- Holds stator, rear bearing and brake of a robot arm's joint, behind its reducer.
- Datum: a ledge in the arm's shell; sizes run rearward. The shell's bore is 110 in front of the ledge and 94.6 behind it.
- Reducer: flange 3 in front of the ledge; body 88 across, to 23 behind. Eight M4 screws on a 102 circle clamp it to the ledge.
- Stator: 85 across, core from 29.5 to 42.5, windings 5.5 longer at each end.
- Bearing 25 × 37 × 7, from 51 to 58.
- On the rear face: a brake 71 across, three M3 on a 60 circle, and drive posts, three M3 on an 82 circle.
- A 2.5 mm motor lead passes rearward.
- Joint torque 157 N m peak; motor 1.4 N m, brake 1.6 N m.
- 400 a year.

Bearing, stator and reducer must share one axis, or the rotor rubs. A single turned piece gives all three bores, so they stay true to each other. Aluminium 6061 keeps the arm light and leads the stator's heat into the shell.

The outside is 94, which passes the 94.6 bore. A 3 mm flange lies between reducer and ledge, and the eight M4 screws clamp all three. The joint's 157 N m, about 0.4 kN a screw, crosses the flange; the thin barrel behind it sees only the motor's 1.4 N m or the brake's 1.6. The barrel can therefore be 3 mm thick round the reducer and 4.5 round the stator.

The stator is glued in against a 1 mm step that fixes its position. The rear wall is 9 mm thick: it holds the bearing against a lip and leaves metal behind the M3 threads for brake and drive. A 3.2 mm hole through it takes the motor lead.

The model, in CadQuery:

```python
"""Large motor case. The shell's ledge lies at z = -21, and rearward is -z."""

import cadquery as cq

PITCH = {3: 0.5}
CLEAR = {4: 4.5}

flange, circle, m, count, body = 110, 102, 4, 8, 88
seat, reducer = -21, -44
case_d, stator, stack, heads = 94, 85, 13, 5.5
rings = (25, 37, 7)
brake, brake_circle, post_circle = 71, 60, 82

core = reducer - 1 - heads
floor = core - stack - heads - 1
back = floor - rings[2] - 2
lead = (brake + stator - 3) / 4 + 0.5

inside, bearing = stator + 0.05, rings[1]


def tapped(part, circle, start, m, depth):
    """Blind threads, drilled three pitches deeper."""
    places = cq.Workplane("XY", origin=(0, 0, back)).polarArray(circle / 2, start, 360, 3)
    threads = places.circle(m / 2).extrude(depth)
    drills = places.circle(round(m - PITCH[m], 1) / 2).extrude(depth + 3 * PITCH[m])
    return part.cut(threads).cut(drills)


# corners (diameter, z)
profile = [
    (body + 1, seat + 3),
    (flange - 0.1, seat + 3),
    (flange - 0.1, seat),
    (case_d, seat),
    (case_d, back + 0.5),
    (case_d - 1, back),
    (bearing + 1, back),
    (bearing, back + 0.5),
    (bearing, floor - 2),
    (bearing - 2, floor - 2),
    (bearing - 2, floor),
    (stator - 2, floor),
    (stator - 2, core - stack),
    (inside, core - stack),
    (inside, reducer - 0.5),
    (body + 0.05, reducer - 0.5),
    (body + 0.05, seat + 2.5),
]
case = (
    cq.Workplane("XZ")
    .polyline([(d / 2, z) for d, z in profile])
    .close()
    .revolve(360, (0, 0, 0), (0, 1, 0))
)

# ledge screws
case = case.cut(
    cq.Workplane("XY", origin=(0, 0, seat))
    .polarArray(circle / 2, 180 / count, 360, count)
    .circle(CLEAR[m] / 2)
    .extrude(3)
)

# brake screws and board posts
case = tapped(case, brake_circle, 90, 3, 5)
case = tapped(case, post_circle, 30, 3, 5)

# lead hole
case = case.cut(
    cq.Workplane("XY", origin=(0, 0, back))
    .center(0, lead)
    .circle(3.2 / 2)
    .extrude(floor - back)
)

result = case
```
